At a robot's elbow the forearm hangs between two cheeks. One is driven; this is the other, which turns on a support bearing. Datum: elbow axis, and z = 0 on the upper arm's outer face, outward positive.

1. Bearing 6803 (17 × 26 × 5 mm) on a journal at (0, 0), from z 1 to 6. Its inner ring slides.
2. Forearm root at (39.5, 73): a flat plate face at z 0. Behind it are six M4 threads on a 26 mm circle from 30°, starting at z −3. Three 4 mm dowels on a 14 mm circle from 0° stand out 5 mm.
3. The bearing, not the dowels, must decide where the cheek sits.
4. The upper arm turns past it at z 0 without touching.
5. A 41 mm cover disc closes each end from outside.
6. Radial load at the bearing: up to 0.4 kN.
7. Indoors. It is in full view. 300 a year.

The cheek has to touch the forearm at one end and clear the upper arm at the other. Its inner face lies at z 1, and only a 38 mm boss at the root reaches down to z 0.

It is milled from 6061 and is 8 mm thick beside the boss. That depth holds the 5 mm bearing, a 1 mm lip behind it and a 2 mm recess for the cover disc. The seat is 25.98 mm, tight on the outer ring; 0.4 kN over 26 × 5 mm presses it with only 3 MPa.

The dowel holes are 4.2 mm, so they guide the cheek and no more. The six M4 heads sit in flat counterbores, since countersinks would pull the cheek off the bearing's line. 2.8 mm of metal stays under each head.

Both ends have a 25 mm radius, which leaves a rim round the 41 mm discs. Two triangular windows lighten the middle, and the outer edges are chamfered 2 mm.

The part in CadQuery (millimetres):

```python
"""Elbow idle cheek. Its inner face is on z = 0 here, which is z 1 in the brief; z points outward in both."""

from math import atan2, degrees, hypot
import cadquery as cq

FOREARM_RISE = 73
CLEAR = {2: 2.4, 3: 3.4, 4: 4.5}
COUNTERBORE = {3: 6, 4: 7.5}
LEAD_IN, SMALL_LEAD_IN = 0.5, 0.3
RING_TIGHT = 0.02
IDLE_PLAY = 0.2  # an idle cheek's dowels only guide it: its bearing places it, and then its screws are tightened

SCREWS_D, PINS_D = 26, 14
PLATE_T, PLATE_IN = 3, 29
PLATE_OUT = PLATE_IN + PLATE_T
CHEEK_IN, CHEEK_T, CHEEK_R, CHEEK_CHAMFER, WINDOW_R, WINDOW_CHAMFER = 33, 8, 25, 2, 2.6, 1
CAP_D = 41
CAP_SINK = 2
CAP_LEDGE = (1.5, 0.3)  # width and height: a cap sticks to this ledge alone, so that a suction cup lifts it off
IDLE_BEARING = (17, 26, 5)
ELBOW_WINDOW = [(-5.5, 24.5), (22, 24.5), (9.5, 49.5)]
ROOT_AT, ROOT_D = (39.5, FOREARM_RISE), 34


def level(z, at=(0, 0)):
    """A workplane that looks up."""
    return cq.Workplane("XY", origin=(*at, z))


def rims(part, d, z):
    """The round edges of one diameter at one height."""
    return part.edges("%CIRCLE").filter(
        lambda e: abs(e.radius() - d / 2) < 0.001 and abs(e.Center().z - z) < 0.001
    )


# outline
cheek = (
    level(0, (ROOT_AT[0] / 2, ROOT_AT[1] / 2))
    .slot2D(hypot(*ROOT_AT) + 2 * CHEEK_R, 2 * CHEEK_R, degrees(atan2(ROOT_AT[1], ROOT_AT[0])))
    .extrude(CHEEK_T)
    .faces(">Z")
    .edges()
    .chamfer(CHEEK_CHAMFER)
)

# windows
window = cq.Sketch().polygon([*ELBOW_WINDOW, ELBOW_WINDOW[0]]).vertices().fillet(WINDOW_R).reset()
opposite = window.moved(cq.Location(cq.Vector(*ROOT_AT, 0), cq.Vector(0, 0, 1), 180))
cheek = cheek.copyWorkplane(level(0)).placeSketch(window, opposite).cutBlind(CHEEK_T)
cheek = cheek.newObject(cheek.faces(">Z").val().innerWires()).edges().chamfer(WINDOW_CHAMFER)

# clamps the forearm plate
cheek = cheek.copyWorkplane(level(0, ROOT_AT)).circle(ROOT_D / 2 + 2).extrude(PLATE_OUT - CHEEK_IN)

# cap seats
hubs = [(0, 0), ROOT_AT]
cheek = (
    cheek.copyWorkplane(level(CHEEK_T))
    .pushPoints(hubs)
    .circle((CAP_D + 0.1) / 2)
    .cutBlind(-(CAP_SINK - CAP_LEDGE[1]))
)
cheek = rims(cheek, CAP_D + 0.1, CHEEK_T).chamfer(LEAD_IN)
cheek = (
    cheek.copyWorkplane(level(CHEEK_T))
    .pushPoints(hubs)
    .circle(CAP_D / 2 - CAP_LEDGE[0])
    .cutBlind(-CAP_SINK)
)

# flat seats leave the cheek where its bearing puts it
cheek = (
    cheek.copyWorkplane(level(CHEEK_T - CAP_SINK, ROOT_AT))
    .polarArray(SCREWS_D / 2, 30, 360, 6)
    .cboreHole(CLEAR[4], COUNTERBORE[4], 4.2)
)

# holes that slip over dowels, with a lead-in
inner = cq.Workplane(cq.Plane((*ROOT_AT, PLATE_OUT - CHEEK_IN), (1, 0, 0), (0, 0, -1)))
cheek = (
    cheek.copyWorkplane(inner)
    .polarArray(PINS_D / 2, 0, 360, 3)
    .cskHole(4 + IDLE_PLAY, 4 + IDLE_PLAY + 2 * SMALL_LEAD_IN, 90)
)

# idle hub
bearing_d = IDLE_BEARING[1] - RING_TIGHT
cheek = cheek.copyWorkplane(level(0)).circle(bearing_d / 2).cutBlind(IDLE_BEARING[2])
cheek = rims(cheek, bearing_d, 0).chamfer(LEAD_IN)
cheek = cheek.copyWorkplane(level(CHEEK_T)).circle((IDLE_BEARING[1] - 2.5) / 2).cutBlind(-CHEEK_T)

result = cheek
```
